- Tells an inductive safety switch that a robot's forearm is within its permitted slope. The switch must lose its target just beyond either end, and also if the target falls off.
- Datum: the wrist pivot's axis, and the end face of the round boss on the forearm's tip.
- The target sits on the boss, on a milled seat of 60 mm radius that runs 80° to each side of its middle and from 0 to 46 mm above the end face.
- Two M4 tapped holes point at the axis, 45° to each side of the middle, 37 mm above the end face.
- The switch's face passes 66 mm from the axis, between 16 and 28 mm above the end face. It is sure to see steel up to 3.2 mm away.
- Permitted swing: 140°, with its middle at the seat's middle. The trip point must be adjustable by a degree or two.
- Dusty hall; 200 a year.

The switch should see steel for the whole 140° and nothing beyond, so the target is a curved strip of 142°, one degree over at each end. If it comes off, the switch opens as well.

It is 4 mm mild steel, laser-cut flat with its holes and then pressed between a punch and a die to the 60 mm seat. Rolls would leave its ends straight, and 16 mm of straight end would reach the switch. Its outside lies at 64 mm, which leaves a gap of 2 mm to the switch, out of the 3.2 that are assured.

The strip is 32 mm wide, from 13 to 45 mm above the end face. The lower part covers the switch's whole height. The screws sit in the upper part, so their heads pass 5.5 mm above the switch instead of striking it.

Both holes are slots, 4 mm longer than they are wide and running round the boss. That shifts the strip by nearly 2° either way for setting. Zinc plating keeps rust off.

The part in build123d (millimetres):

```python
"""Slope cam. z runs along the wrist pivot's axis, with the boss's end face at z = -50; x points to the seat's middle."""

from build123d import *

SLOPE_RANGE = (-110, 30)
CLEARANCE = {3: 3.4, 4: 4.5, 5: 5.5, 6: 6.6, 8: 9, 10: 11, 12: 13.5, 16: 17.5, 20: 22}
CAM_LEAD = 1
CAM_SEAT = 60
CAM_THICK = 4
CAM_Z = (-37, -5)
CAM_SCREWS, CAM_SCREW_Z, CAM_SLOT = (-45, 45), -13, 4  # on its two slots the cam is set to trip at the upper end, within 2 degrees either way


def spin(angle):
    return Rot(0, 0, angle)


UPRIGHT = Rot(90, 0, 0)
ALONG_X = Rot(0, 90, 0)
LIMIT_ANGLE = sum(SLOPE_RANGE) / 2
CAM_HALF = SLOPE_RANGE[1] - LIMIT_ANGLE + CAM_LEAD
CAM_HOLES = [spin(angle) * Pos(CAM_SEAT, 0, CAM_SCREW_Z) * ALONG_X for angle in CAM_SCREWS]

with BuildPart() as cam:
    with BuildSketch(Plane(spin(-CAM_HALF) * UPRIGHT)), Locations((CAM_SEAT, CAM_Z[0])):
        Rectangle(CAM_THICK, CAM_Z[1] - CAM_Z[0], align=Align.MIN)
    revolve(axis=Axis.Z, revolution_arc=2 * CAM_HALF)
    with BuildSketch(*CAM_HOLES):
        SlotCenterToCenter(CAM_SLOT, CLEARANCE[4], rotation=90)
    extrude(amount=2 * CAM_THICK, both=True, mode=Mode.SUBTRACT)

result = cam.part
```
